Fingers and wipes must be kept off the thin hinges and the 150 V piezo stack of a microscope focuser. Two of its upright sides need a cover: the moving end and the long back. The objective's holder and the stack's lead use the front, and must keep their room there.

Datum: lower front corner of the flexure at its moving end; x along it, y to the back, z up.

- Flexure: 53 long, 16 deep, 39 high. Its end at x 0 moves ±0.05 mm in height and must not be touched.
- The objective's holder fills y -8 to 0 in front of that end, from x 0 to 29.5.
- Piezo stack: x 34.5 to 39.5, y 5.5 to 10.5. The flexure's fixed column begins at x 43.
- Sole plate: z -6 to 0, end at x 0, front edge at y -8, back edge at y 17, upright corners chamfered 1 mm, with M3 threads in the back edge at x 9 and 28, z -3.
- Roof plate: underside at z 39, edges at x -2.5 and y 18.5.

No load beyond handling. Clean room at 20 ±1 °C, 20 a year.

Two sides at a right angle need one strip of sheet with one bend. I use 1.52 mm 5052-H32, which bends without cracking where 6061-T6 might, laser-cut and then tumbled and anodised, but masked inside where it bears on the sole, so that the cover is earthed. No die is needed for 20 a year.

The long side covers the back up to the flexure's fixed end at x 53. The short side closes the moving end and runs forward to y -8, level with the front of the objective's holder. Inside, the sheet stands 1 mm clear of the flexure on both sides, so the moving end never rubs. Outside, it comes flush with the roof's edges.

The height is 45 mm, from the sole's underside to the roof. The cover is held only by two screws in the sole, which is fixed, so it puts no force on the moving parts. Their 3.4 mm holes are 3 mm above the lower edge, in line with the middle of the sole, and more than 6 mm from the bend, so bending does not distort them.

Alone, the bent sheet does not keep fingers off the stack from the front. Between the holder's edge at x 29.5 and the fixed column at x 43 it leaves a gap of 13.5 mm, and the stack is only 5.5 mm behind the flexure's front. So a second, flat plate of the same sheet closes this gap, from x 32 to 53 and as high as the cover. It stays 1.1 mm clear of the moving holder, which comes nearest with the 5 mm fillet where it widens to the objective, and is screwed to the sole's front edge at y -8 with two M3x6 screws. I ask the sole's designer for their threads, 6 mm deep in that edge at x 36 and 49, z -3. Plate and sole are to be masked where they meet, so that the plate is earthed like the cover. The stack's lead leaves behind the plate, past the fixed column, where the 8 mm between them stops the 12 mm test finger. The plate slides up from below, before the objective is screwed in.

The part in OpenSCAD (millimetres):

```openscad
// Focuser cover: a bent sheet, and a flat plate for the front.

$fn = 96;
eps = 0.01;

M3_CLEARANCE = 3.4;
FLEX_L = 53;
FLEX_T = 16;
FLEX_H = 39;
SOLE_T = 6;
FACE_T = 8;
COVER_T = 1.52;
COVER_GAP = 1;
COVER_HOLES = [for (x = [9, 28]) [x, FLEX_T + COVER_GAP, -SOLE_T / 2]];
PLATE_X = 32;  // clear of the objective's holder
PLATE_HOLES = [for (x = [36, 49]) [x, -FACE_T - COVER_T, -SOLE_T / 2]];

skin = COVER_GAP + COVER_T;

module rounded_rectangle(size, r) {
    offset(r = r)
        square([size.x - 2 * r, size.y - 2 * r], center = true);
}

// One corner of a rounded frame: the side wall and the end wall.
module profile() {
    translate([FLEX_L, -FACE_T])
        intersection() {
            difference() {
                rounded_rectangle([2 * (FLEX_L + skin), 2 * (FACE_T + FLEX_T + skin)], 2 * COVER_T);
                rounded_rectangle([2 * (FLEX_L + COVER_GAP), 2 * (FACE_T + FLEX_T + COVER_GAP)], COVER_T);
            }
            translate([-2 * FLEX_L, 0])
                square(2 * FLEX_L);
        }
}

// The separate flat plate in front of the piezo stack.
module plate_profile() {
    translate([PLATE_X, -FACE_T - COVER_T])
        square([FLEX_L - PLATE_X, COVER_T]);
}

// Clearance holes through the side wall and the front plate.
module screw_holes() {
    for (point = concat(COVER_HOLES, PLATE_HOLES))
        translate(point)
            rotate([-90, 0, 0])
                translate([0, 0, -eps])
                    cylinder(h = COVER_T + 2 * eps, d = M3_CLEARANCE);
}

module cover() {
    difference() {
        translate([0, 0, -SOLE_T])
            linear_extrude(height = SOLE_T + FLEX_H) {
                profile();
                plate_profile();
            }
        screw_holes();
    }
}

cover();
```
